- Bonds a motor's earth contact to its stator core and aluminium flange, with less than 10 milliohms from end to end.
- All heights are from the flange's rear face.
- Flange: blind hole 1.55 mm in diameter, 3.6 mm deep.
- Core: steel sheets 0.35 mm thick, from 4.05 to 36.95 mm, with a 1.7 mm hole right through. Contact with a few sheets is enough, as they are interlocked.
- Circuit board: from 41.8 to 42.8 mm, hole 1.1 mm, soldered on its far side.
- The pin enters the core from the board's side; the flange is pushed on afterwards.
- No outside load once moulding compound has closed round it. Up to about 110 °C.
- 120,000 a year.

Three joints lie on one line, so a single straight pin can make them all. Brass solders well and conducts: 46 mm of 1.6 mm wire is about 1.4 milliohms. Heading from wire upsets the collar and necks the tip with hardly any waste.

The 1.6 mm shank is 0.05 mm tight in the flange, which it enters by 3 mm, and its end is chamfered to find the hole. It passes the core with 0.1 mm of play, because a press fit through 33 mm of sheets could buckle it.

Only a 1.75 mm collar bites, in the last six sheets, 2.1 mm in all. It comes last on the way in, so it scrapes no other sheets.

A shoulder at the board's near face leads to a 0.9 mm tip, which stands 0.25 mm out of the board for the solder.

The part in build123d (millimetres):

```python
"""Earth pin.

z = 0 is the pin's end in the flange, 3 mm below the flange's rear face; z runs toward the board.
CORE_Z, CORE_END_Z and RING_BOARD_Z are heights from the flange's mounting face, 5 mm before its rear face.
"""

from build123d import *

FLANGE_T = 5
LAMINATIONS = 94
LAMINATION_T = 0.35
CORE_Z, CORE_L = 9.05, LAMINATIONS * LAMINATION_T
CORE_END_Z = CORE_Z + CORE_L
INSULATOR_H = 4.05
BOARD_RISE = 0.8
RING_BOARD_Z, BOARD_T, TAIL = CORE_END_Z + INSULATOR_H + BOARD_RISE, 1, 0.25
EARTH_D = 1.6
EARTH_TIP_D = 0.9
EARTH_DEPTH = 3
EARTH_COLLAR_D = 1.75
EARTH_SHEETS = 6


def outline(corners):
    """A face through corners (x, y, radius)."""
    with BuildSketch() as sketch:
        with BuildLine():
            Polyline(*(c[:2] for c in corners), close=True)
        make_face()
        for x, y, radius in corners:
            if radius:
                fillet(sketch.vertices().sort_by_distance((x, y, 0))[0], radius)
    face = sketch.face()
    return face if face.normal_at().Z > 0 else -face


def section(points):
    """A half section (radius, z), to revolve about the axis."""
    return Plane.XZ * outline([(r, z, 0) for r, z in points])


EARTH_SHOULDER = RING_BOARD_Z - FLANGE_T + EARTH_DEPTH
EARTH_COLLAR = [z - FLANGE_T + EARTH_DEPTH for z in (CORE_END_Z - EARTH_SHEETS * LAMINATION_T, CORE_END_Z)]


def earth_pin_profile():
    r, collar, tip, end = EARTH_D / 2, EARTH_COLLAR_D / 2, EARTH_TIP_D / 2, EARTH_SHOULDER + BOARD_T + TAIL
    low, high = EARTH_COLLAR
    return [(0, 0), (r - 0.2, 0), (r, 0.4), (r, low - 0.1), (collar, low + 0.1), (collar, high - 0.1), (r, high), (r, EARTH_SHOULDER - 0.2),
            (tip, EARTH_SHOULDER), (tip, end), (0, end)]


# Bonds the motor's earth contact, by way of the circuit board, to the core and the flange
with BuildPart() as pin:
    revolve(section(earth_pin_profile()), Axis.Z)

result = pin.part
```
